A geared shaft in a robot's wrist must be built up with its bearings on the bench and then slid into the cast neck from behind. Design what holds it. Distances run back from the wrist centre. The bearings are angular-contact, 68 mm outside at 87 to 99 mm and 62 mm outside at 196 to 208; a 62 mm shaft seal lies at 223 to 230.

The neck is cored to Ø85, bored to Ø90 from 165 to 222 mm, and opens to Ø115 as far as a reducer's face at 232. Six M5 threads on Ø101 lie in the step at 222. The gear's teeth push sideways with 2.2 kN, 34 mm from the centre. Grease from the neck must reach the space between the bearings. Make 1,500 a year.

Gear mesh depends on both bearings sharing one axis with the neck. A C45 sleeve, turned from tube, lets me grind the pilot and both bearing bores true to one another.

The bearings' centres are 109 mm apart and the gear overhangs by 59, so the front one carries 2.2 × (59 + 109) / 109 = 3.4 kN. Between them the bore narrows to Ø57, which leaves a shoulder for each outer ring. The front is Ø80 and clears the cored neck by 2.5 mm all round; the wall over the front bearing is 6 mm.

Only the stretch from 172 to 222 mm fits the neck, with 0.03 mm of play, and a taper leads it in. A Ø112 collar, 4 mm thick, sets the depth and takes the six screws. Two M5 threads in it jack the sleeve out again. The rear end stops 1.5 mm short of the reducer. Two Ø8 cross holes let grease in.

CAD program (OpenSCAD, mm):

```openscad
// Stub sleeve.

$fn = 180;

EPS = 0.5;
EDGE = 0.5;  // edges broken

M5 = 5;
M5_CLEARANCE = 5.5;

FOREARM = 1280;
CLOSE = 0.03;
J4_REDUCER_FACE = 63;
FOREARM_END = 985;
NECK_SEAT = FOREARM - FOREARM_END - J4_REDUCER_FACE;

B7909_D = 68;
B7909_WIDTH = 12;
B7908_D = 62;
STUB_FRONT = 87;
STUB_REAR = 196;

SLEEVE_START = 84;
SLEEVE_D = 80;
SLEEVE_BORE = 57;
SLEEVE_SEAT = 90;
SLEEVE_LAND = 172;
SLEEVE_COLLAR = 222;
COLLAR_D = 112;
COLLAR_THICK = 4;
NOSE_D = 76;
SLEEVE_END = NECK_SEAT - 1.5;
COLLAR_CIRCLE = 101;

module stub_sleeve() {
    collar_top = SLEEVE_COLLAR + COLLAR_THICK;
    shoulder = STUB_FRONT + B7909_WIDTH;
    seat_r = (SLEEVE_SEAT - CLOSE) / 2;

    rotate_extrude()
        polygon([
            // outside, going up
            [SLEEVE_D / 2 - EDGE, SLEEVE_START],
            [SLEEVE_D / 2, SLEEVE_START + EDGE],
            [SLEEVE_D / 2, SLEEVE_LAND - 8],
            [(SLEEVE_SEAT - 1) / 2, SLEEVE_LAND - 3],
            [seat_r, SLEEVE_LAND],
            [seat_r, SLEEVE_COLLAR],
            [COLLAR_D / 2 - EDGE, SLEEVE_COLLAR],
            [COLLAR_D / 2, SLEEVE_COLLAR + EDGE],
            [COLLAR_D / 2, collar_top - EDGE],
            [COLLAR_D / 2 - EDGE, collar_top],
            [NOSE_D / 2, collar_top],
            [NOSE_D / 2, SLEEVE_END - EDGE],
            [NOSE_D / 2 - EDGE, SLEEVE_END],
            // inside, going down
            [B7908_D / 2 + EDGE, SLEEVE_END],
            [B7908_D / 2, SLEEVE_END - EDGE],
            [B7908_D / 2, STUB_REAR],
            [SLEEVE_BORE / 2 + EDGE, STUB_REAR],
            [SLEEVE_BORE / 2, STUB_REAR - EDGE],
            [SLEEVE_BORE / 2, shoulder + EDGE],
            [SLEEVE_BORE / 2 + EDGE, shoulder],
            [B7909_D / 2, shoulder],
            [B7909_D / 2, SLEEVE_START + EDGE],
            [B7909_D / 2 + EDGE, SLEEVE_START]
        ]);
}

// Holes through the collar, evenly spaced on the screw circle
module collar_holes(d, count, start = 0) {
    for (k = [0 : count - 1])
        rotate([0, 0, start + k * 360 / count])
            translate([COLLAR_CIRCLE / 2, 0, SLEEVE_COLLAR - EPS])
                cylinder(d = d, h = COLLAR_THICK + 2 * EPS);
}

// the cross holes let grease in between the bearings
module cross_holes() {
    for (s = [-1, 1])
        translate([s * (SLEEVE_D / 2 + EPS), 0, 150])
            rotate([0, -s * 90, 0])
                cylinder(d = 8, h = 13 + EPS);
}

difference() {
    stub_sleeve();
    collar_holes(M5_CLEARANCE, 6, 30);
    collar_holes(M5, 2);  // tapped
    cross_holes();
}
```
